- Job: on the floor stand of a rail inspection robot, hold one end of a removed axle half during transport. The other end rests on another rail.
- Below: a 40 mm wide aluminium profile with an 8 mm slot along the middle of its top face. That face is the datum. The axle lies almost level, square to the slot.
- Inside: a glued rubber liner, 4 mm thick and U-shaped. Its round floor has a 19 mm outer radius, centred 22 mm above the datum. Its legs turn outward through a 4 mm radius into flaps whose underside lies at 36 mm.
- The axle half with its roller weighs about 2.2 kg; allow 25 N here, plus van shocks.
- At least 110 mm of rail is free on either side of the centre.
- Workshop and van use; 60 a year.

Sixty a year won't pay for a mould, and the load is only 25 N, so I print the cradle in PA12, standing on its foot.

The channel copies the liner: a 19 mm radius centred 22 mm up, with straight sides and a top at 36 mm. That leaves a 3 mm floor, which the rail supports directly. The walls are 5 mm thick. Their inner top edges are rounded to 4 mm, so the liner can turn out over them without a sharp fold.

The body is 40 mm long, the full width of the rail. A foot 100 × 32 × 5 mm runs along the slot and takes two M5 screws into slot nuts, 36 mm either side of the centre. There they stand clear of the 48 mm wide body, so a wide washer and a key can reach them.

The channel alone carries the axle but doesn't hold it in a van. Its top is open, and the 25 mm axle lies loose in the 30 mm wide liner, its top 8 mm below that of the flaps, so a jolt could throw it out or slide it along. So a 20 mm wide webbing strap with a buckle goes over it, its ends held under the washers of the two foot screws. Webbing settles under a washer, so these screws get medium threadlocker.

A rubber pad under the strap, 25 mm wide and 15 mm thick, fills the 8 mm and presses the axle down. Squashed by 2 mm, it still stands 5 mm above the flaps, whose outer edges lie 14.5 mm out from its own. A 50 N pull in the strap then presses with 2 × 50 × 5 / 15.3 = 33 N. With a friction of 0.5 above and below, that resists sliding with 33 N, where braking at 1 g asks for 22 N. A 10 mm pad, squashed as much, would lie level with the flaps and press no more. A 5 g jolt upward is 110 N, which is little for such webbing.

The strap holds this end only, and the other could still hop on its rail. I ask the stand's designer for a second strap with a buckle there, 20 mm wide and 600 mm long, lashed crosswise over the axle and round the rail. That takes about 2 × 80 mm over the axle, 4 × 40 mm down the rail's sides and 2 × 40 mm under it, 400 mm in all; the rest is for the buckle and the hand that pulls it tight.

The model, in build123d:

```python
"""Cradle. Holds one end of a far axle half that is taken off; the other end lies on the rear cross rail."""

from collections import namedtuple
from build123d import *

UP = (0, 0, 1)
SIDES = (-1, 1)
PITCH = {3: 0.5, 4: 0.7, 5: 0.8, 6: 1, 8: 1.25, 10: 1.5}
CLEARANCE = {3: 3.4, 4: 4.5, 5: 5.5, 6: 6.6, 8: 9}
RAIL = 40
CRADLE_R = 19
CRADLE_WALL = 5
CRADLE_Z = 22
CRADLE_H = 36
CRADLE_FOOT_L = 100
CRADLE_FOOT_T = 5
CRADLE_SCREW = 36
LINER_BEND = 4
Bore = namedtuple("Bore", "at along d depth kind sink", defaults=("drilled", 0))


def clear(at, along, m, depth, sink=0):
    """A through hole for a screw Mm, countersunk to the diameter sink."""
    return Bore(at, along, CLEARANCE[m], depth, "drilled", sink)


def drill(bores):
    for b in bores:
        with Locations(Plane(b.at, z_dir=b.along)):
            rod(b.d, 0, b.depth, mode=Mode.SUBTRACT)
            if b.kind == "blind":
                rod(b.d - PITCH[b.d], 0, b.depth + 3 * PITCH[b.d], mode=Mode.SUBTRACT)
            if b.kind == "reamed":
                add(turned([(0, 0), (b.d / 2, 0), (b.d / 2, b.depth + 2), (0, b.depth + 2 + 0.3 * b.d)]), mode=Mode.SUBTRACT)
            if b.sink:
                Cone(b.sink / 2, 0, b.sink / 2, align=(Align.CENTER, Align.CENTER, Align.MIN), mode=Mode.SUBTRACT)


def rod(d, z0, z1, at=(0, 0), mode=Mode.ADD):
    with Locations((*at, (z0 + z1) / 2)):
        Cylinder(d / 2, z1 - z0, mode=mode)


def block(xs, ys, zs, mode=Mode.ADD):
    with Locations(tuple((a + b) / 2 for a, b in (xs, ys, zs))):
        Box(*(abs(b - a) for a, b in (xs, ys, zs)), mode=mode)


def about(width, middle=0):
    return middle - width / 2, middle + width / 2


def outline(points, plane=Plane.XY):
    """A face through corners (u, v) or (u, v, radius)."""
    corners = [p[:2] for p in points]
    if sum(a[0] * b[1] - a[1] * b[0] for a, b in zip(corners, corners[1:] + corners[:1])) < 0:
        corners.reverse()
    with BuildSketch(plane) as sketch:
        Polygon(*corners, align=None)
        for u, v, r in (p for p in points if len(p) == 3):
            fillet(sketch.vertices().sort_by_distance((u, v, 0))[0], r)
    return sketch.sketch


def pad(w, h, r, at=(0, 0), plane=Plane.XY):
    with BuildSketch(plane) as sketch:
        with Locations(at):
            RectangleRounded(w, h, r)
    return sketch.sketch


def turned(profile, bores=()):
    """A solid of revolution about z, from (radius, z) corners."""
    with BuildPart() as part:
        revolve(outline(profile, Plane.XZ), Axis.Z)
        drill(bores)
    return part.part


side = CRADLE_R + CRADLE_WALL
with BuildPart() as part:
    extrude(pad(CRADLE_FOOT_L, RAIL - 8, 4), CRADLE_FOOT_T)
    block(about(2 * side), about(RAIL), (0, CRADLE_H))
    with BuildSketch(Plane.XZ):
        with Locations((0, CRADLE_Z + CRADLE_H / 2)):
            SlotCenterToCenter(CRADLE_H, 2 * CRADLE_R, rotation=90)
    extrude(amount=RAIL, both=True, mode=Mode.SUBTRACT)
    fillet(part.edges().filter_by(Axis.Y).group_by(Axis.Z)[-1].sort_by(Axis.X)[1:3], LINER_BEND)
    # The washers of these screws also hold the ends of the strap over the axle
    drill([clear((s * CRADLE_SCREW, 0, 0), UP, 5, CRADLE_FOOT_T) for s in SIDES])

result = part.part
```
